Two of the four rotors of a toy quadcopter turn clockwise, seen from above. This is their propeller; 300,000 a year plus spares.

- Lift: 19 g in hover near 6,400 rpm for about 2 mN m, and 35 g at 8,700 rpm for 3.6 mN m.
- It stays inside a 99 mm circle, which the bumper shields.
- Drive stub, heights from its shoulder: 3.8 mm round at the base, 3.6 mm at its top at 9.4 mm; two flats 2.9 mm apart from 3.8 mm up. A 1.4 × 5 mm screw on the axis holds the propeller; its head is 2.7 mm wide and 1.2 mm high.
- A cap covers the screw: spigot 5.88 mm wide and 2 mm long with a 0.04 mm bead 1.2 mm down, rim 7.9 mm. It must come off with a fingernail.
- The motor's hump under the disc rises 0.2 mm above the shoulder.
- It strikes walls, furniture and now and then a finger.

Because it will hit things, the blade has to bend and not splinter: polypropylene, injection moulded. Whirling is no threat. Each blade weighs about 0.4 g and pulls some 8 N at full speed, under 1 MPa at the root.

The two blades span 97 mm, close to the limit, since a larger disc lifts the same for less power. Seen from above they are 14 mm wide a third of the way out, where they are set at about 21°, and taper to 7 mm near 17° at the rounded tip. They have a round nose and a trailing edge of 0.4 mm. Lift and torque are to be tested.

A 5.6 mm stem reaches down over the stub and lifts the blades well clear of the hump. Its socket has 0.1 mm of play on the flats, and a 1 mm roof takes the screw.

The 8.6 mm hub has a 5.8 mm pocket with a shallow groove for the cap's bead. Two notches in its rim let a nail under the cap.

The other two rotors' propeller is this one's mirror image and fits the same stub, where it would push the craft down and tip it over. Without a mark, nothing would tell the two apart when a spare is fitted. So each blade has a raised letter A on top near the hub, 3 mm tall and 0.2 mm proud, and the other propeller's designer is asked for a B of the same size. A spare must bear the letter of the propeller it replaces, which is also that of the one diagonally opposite.

The model, in CadQuery:

```python
"""Propeller CW. Heights count from the ground under the craft. The drive stub is the upper end of an adapter, whose shoulder lies at 32.2."""

from math import radians, tan
import cadquery as cq

FIT = 0.1
CLEAR_D = 1.6
ADAPTER_SHOULDER = 32.2
STEM_D = 5.6
STEM_BOTTOM = 32.3
HUB_D = 8.6
HUB_BOTTOM = 41
HUB_TOP = 45
STUB_D, STUB_FLATS, STUB_STEP, STUB_TOP, HUB_POCKET_D, HUB_FLOOR = 3.8, 2.9, 36, 41.6, 5.8, 42.6
BLADE = [(2.5, 2.6, 44.2, 2.6, 41.7, 1.35, 0.2), (6, 4.3, 44.5, 4.6, 40.6, 1.25, 0.4), (11, 6.1, 44.8, 6.8, 39.8, 1.15, 0.7), (16, 6.7, 44.9, 7.3, 39.6, 1.05, 0.8),
         (22, 6.4, 44.8, 6.7, 39.9, 1, 0.8), (29, 5.8, 44.7, 5.9, 40.5, 0.95, 0.7), (36, 5.1, 44.6, 5.1, 41.2, 0.95, 0.6), (43, 4.3, 44.5, 4.3, 41.8, 0.95, 0.5), (50, 3.4, 44.4, 3.4, 42.4, 0.95, 0.4)]
PROP_RADIUS, BLADE_CORNER = 48.5, 2
BLADE_EDGE = 0.4  # the trailing edge, as thin as the mould fills
AEROFOIL = [(0.02, 0.45), (0.08, 0.8), (0.17, 0.95), (0.3, 1), (0.45, 0.99), (0.62, 0.95), (0.8, 0.82)]
CAP_BEAD = 0.04
CAP_BEAD_DEPTH = 1.2
PRY_WIDTH, PRY_DEPTH = 2.4, 0.6  # a notch in each side of the hub lets a nail or a blade under the cap
# The letter A on each blade, its foot toward the hub: corners (radius, across). The mirror-image propeller is to get a B.
LETTER = [(8, 1.5), (8, 0.9), (8.7, 0.62), (8.7, -0.62), (8, -0.9), (8, -1.5), (11, -0.3), (11, 0.3)]
LETTER_EYE = [(9.2, 0.42), (9.2, -0.42), (10.25, 0)]
LETTER_RISE = 0.2


def peg(d, tip, root, draft):
    """A round boss or core pin along z: d across at its tip, wider toward its root."""
    height = abs(root - tip)
    cone = cq.Solid.makeCone(d / 2, d / 2 + height * tan(radians(draft)), height, cq.Vector(0, 0, tip), cq.Vector(0, 0, root - tip))
    return cq.Workplane(obj=cone)


def rib(x0, x1, y0, y1, tip, root, draft):
    """A rib or core blade along z: these sizes at its tip, wider toward its root."""
    height = abs(root - tip)
    grow = height * tan(radians(draft))
    plane = cq.Plane(origin=((x0 + x1) / 2, (y0 + y1) / 2, root), xDir=(1, 0, 0), normal=(0, 0, tip - root))
    return cq.Workplane(plane).rect(abs(x1 - x0) + 2 * grow, abs(y1 - y0) + 2 * grow).extrude(height, taper=draft)


def turned(*points):
    """A body turned about z from the corners (radius, height) of its section."""
    return cq.Workplane("XZ").polyline(points).close().revolve(360, (0, 0, 0), (0, 1, 0))


def stub(play=0):
    """The adapter's tapered end, or its seat in the propeller. Its two flats carry the torque, so the screw carries none."""
    body = peg(STUB_D + play - 0.17, STUB_TOP, ADAPTER_SHOULDER, 0.55)
    for hand in (1, -1):
        body = body.cut(rib(-STUB_D, STUB_D, hand * (STUB_FLATS + play) / 2, hand * STUB_D, STUB_STEP + play, STUB_TOP + 1, 0.55))
    return body


def camber_line(row, spin):
    """Leading edge, middle and trailing edge of a blade's section."""
    r, ahead, high, behind, low, _, camber = row
    return cq.Vector(r, spin * ahead, high), cq.Vector(r, spin * (ahead - behind) / 2, (high + low) / 2 + camber), cq.Vector(r, -spin * behind, low)


def aerofoil(row, spin):
    """A blade's section: the thickness is laid on its camber line, from a round nose to a thin trailing edge."""
    camber = cq.Edge.makeThreePointArc(*camber_line(row, spin))
    steps = [*((share, thickness * row[5]) for share, thickness in AEROFOIL), (1, BLADE_EDGE)]
    top, under = ([camber.positionAt(share) + cq.Vector(0, 0, way * thickness / 2) for share, thickness in steps] for way in (1, -1))
    points = [*top[::-1], camber.positionAt(0), *under]
    return cq.Wire.assembleEdges([cq.Edge.makeSpline(points, parameters=list(range(len(points)))), cq.Edge.makeLine(under[-1], top[-1])])


def blade_loft(spin):
    return cq.Solid.makeLoft([aerofoil(row, spin) for row in BLADE])


def letter(spin):
    """The raised letter: cut from a blade that is lifted by its rise, so it follows the blade's top."""
    return (
        cq.Workplane("XY", origin=(0, 0, STEM_BOTTOM))
        .polyline(LETTER).close()
        .polyline(LETTER_EYE).close()
        .extrude(20)
        .intersect(cq.Workplane(obj=blade_loft(spin).moved(cq.Location(cq.Vector(0, 0, LETTER_RISE)))))
    )


def blade(spin):
    flank = BLADE[-1][1] + 0.5
    outline = (
        cq.Workplane("XY", origin=(0, 0, STEM_BOTTOM))
        .polyline([(0, -4 * flank), (PROP_RADIUS, -0.9 * flank), (PROP_RADIUS, 0.9 * flank), (0, 4 * flank)]).close()
        .extrude(20)
        .edges("|Z").edges(">X").fillet(BLADE_CORNER)
    )
    return cq.Workplane(obj=blade_loft(spin)).intersect(outline).union(letter(spin))


def cap_bead(seat, top):
    """The ring on the cap's spigot, and its groove in the hub, from below: corners (radius, height)."""
    z = top - CAP_BEAD_DEPTH
    return [(seat, z - 0.45), (seat + CAP_BEAD, z - 0.15), (seat + CAP_BEAD, z + 0.05), (seat, z + 0.25)]


spin = -1

r = HUB_D / 2
hub = turned((0, STEM_BOTTOM), (STEM_D / 2 - 0.09, STEM_BOTTOM), (STEM_D / 2, HUB_BOTTOM), (r - 0.7, HUB_BOTTOM), (r, HUB_BOTTOM + 0.8), (r, HUB_TOP - 0.3), (r - 0.2, HUB_TOP), (0, HUB_TOP))

one_blade = blade(spin)
propeller = hub.union(one_blade).union(one_blade.rotate((0, 0, 0), (0, 0, 1), 180))

seat = HUB_POCKET_D / 2
pocket = turned((0, HUB_FLOOR), (seat, HUB_FLOOR), *cap_bead(seat, HUB_TOP), (seat, HUB_TOP - 0.3), (seat + 0.2, HUB_TOP), (seat + 0.2, HUB_TOP + 1), (0, HUB_TOP + 1))
screw_hole = cq.Workplane("XY", origin=(0, 0, STUB_TOP - 1)).circle(CLEAR_D / 2).extrude(HUB_TOP - STUB_TOP + 1)

result = (
    propeller
    .cut(pocket)
    .cut(stub(FIT))
    .cut(screw_hole)
    .cut(peg(STUB_D, STEM_BOTTOM + 0.4, STEM_BOTTOM - 0.1, 25))
    .cut(rib(-PRY_WIDTH / 2, PRY_WIDTH / 2, -HUB_D, HUB_D, HUB_TOP - PRY_DEPTH, HUB_TOP + 1, 5))
)
```
